- Turns inside a hollow rod and moves a plastic nut along, 150 mm at 4 mm/s and 160 rpm. Datum: the coupling's front face.
- Coupling: bore 3.0 across and 4.1 deep behind the datum, with a 1 mm cross pin 1.7 behind it. A thrust bearing's front lies 3.7 behind.
- Nut: its thread covers 1.1 to 7.7 mm closed, and 150 mm more when open. It is put on from the coupling's end.
- The screw must stop the nut 0.7 mm past full stroke, so that the rod cannot leave.
- Around it: the rod's 7.2 bore. Closed, the tip stands in a 5.7 bore that narrows at 45° from 160.0.
- 150 N push and pull, 360 N at motor stall. The load must stay put without power.
- Greased; -10 to 50 °C, some damp. 50,000 a year.

160 rpm and 4 mm/s fix the lead at 1.5 mm. At 5 mm across, the thread's slope is 1.5 / (π x 4.1) = 0.12, less than the 0.14 that greased 60° flanks give at a friction of 0.12. So the load holds.

In a push at full stroke, 155 mm stand free between bearing and nut. On the 3.2 mm root the screw buckles at about 400 N, which covers stall.

Stainless 304 wire is headed and rolled, which suits the volume and resists damp. One end gets a spigot of 2.98 x 3.8 mm. Its shoulder takes the push, and the cross pin takes torque and pull. Beside the 1 mm hole about 4 mm² remain, or 90 MPa at 360 N.

The other end gets a head, 5.4 mm across and 1.2 mm long, with its underside at 158.4 mm. There it stops the nut 0.7 mm past the stroke. A 3.3 mm neck under it gives the rolled thread a run-out.

CAD program (OpenSCAD, mm):

```openscad
// Lead screw. The spigot's shoulder lies at x = 0.

$fn = 96;

STROKE = 150;
OVERRUN = 0.7;  // end of the stroke to hard stop
LEAD_IN = 0.3;
GEARBOX_X = 26.2;
MOTOR_PLAY = 0.1;
MOTOR_BOSS_L = 0.8;
BEARING_W = 4;
COUPLING_L = 8.5;
COUPLING_COLLAR_L = 0.8;
COUPLING_X = GEARBOX_X + MOTOR_BOSS_L + MOTOR_PLAY;
BEARING_X = COUPLING_X + COUPLING_COLLAR_L;
SEAT_PLAY = 0.2;
FRONT_RIB = 1.2;
SEAT_X = [BEARING_X - SEAT_PLAY / 2, BEARING_X + BEARING_W + SEAT_PLAY / 2];
STOP_X = SEAT_X[1] + FRONT_RIB;
SPIGOT_BORE = 3;
CROSS_PIN_D = 1;
CROSS_PIN_BACK = 1.7;  // from the coupling's nose
THREAD_D = 5;
SPIGOT_D = SPIGOT_BORE - 0.02;
SPIGOT_L = 3.8;
THREAD_X = COUPLING_X + COUPLING_L;
NUT_X = STOP_X + OVERRUN;
NUT_L = 3.2;
NUT_STUD_L = 6.2;
SHANK_L = NUT_X + NUT_L + NUT_STUD_L + STROKE + OVERRUN - THREAD_X;
// the screw's head is the front hard stop and keeps the rod captive
HEAD_D = 5.4;
HEAD_L = 1.2;
HEAD_CHAMFER = 0.6;
// thread relief under the head
NECK_D = 3.3;
NECK_L = 1.5;

spigot = SPIGOT_D / 2;
crest = THREAD_D / 2;
head = HEAD_D / 2;
neck_x = SHANK_L - NECK_L;
end = SHANK_L + HEAD_L;
eps = 0.1;

module screw() {
    difference() {
        // profile points are [radius, x]
        rotate([0, 90, 0])
            rotate_extrude()
                polygon([
                    [0, -SPIGOT_L],
                    [0, end],
                    [head - HEAD_CHAMFER, end],
                    [head, end - HEAD_CHAMFER],
                    [head, SHANK_L],
                    [NECK_D / 2, SHANK_L],
                    [NECK_D / 2, neck_x],
                    [crest, neck_x],
                    [crest, 0],
                    [spigot, 0],
                    [spigot, LEAD_IN - SPIGOT_L],
                    [spigot - LEAD_IN, -SPIGOT_L]
                ]);

        // cross pin
        translate([-CROSS_PIN_BACK, 0, 0])
            cylinder(d = CROSS_PIN_D, h = SPIGOT_D + 2 * eps, center = true);
    }
}

screw();
```
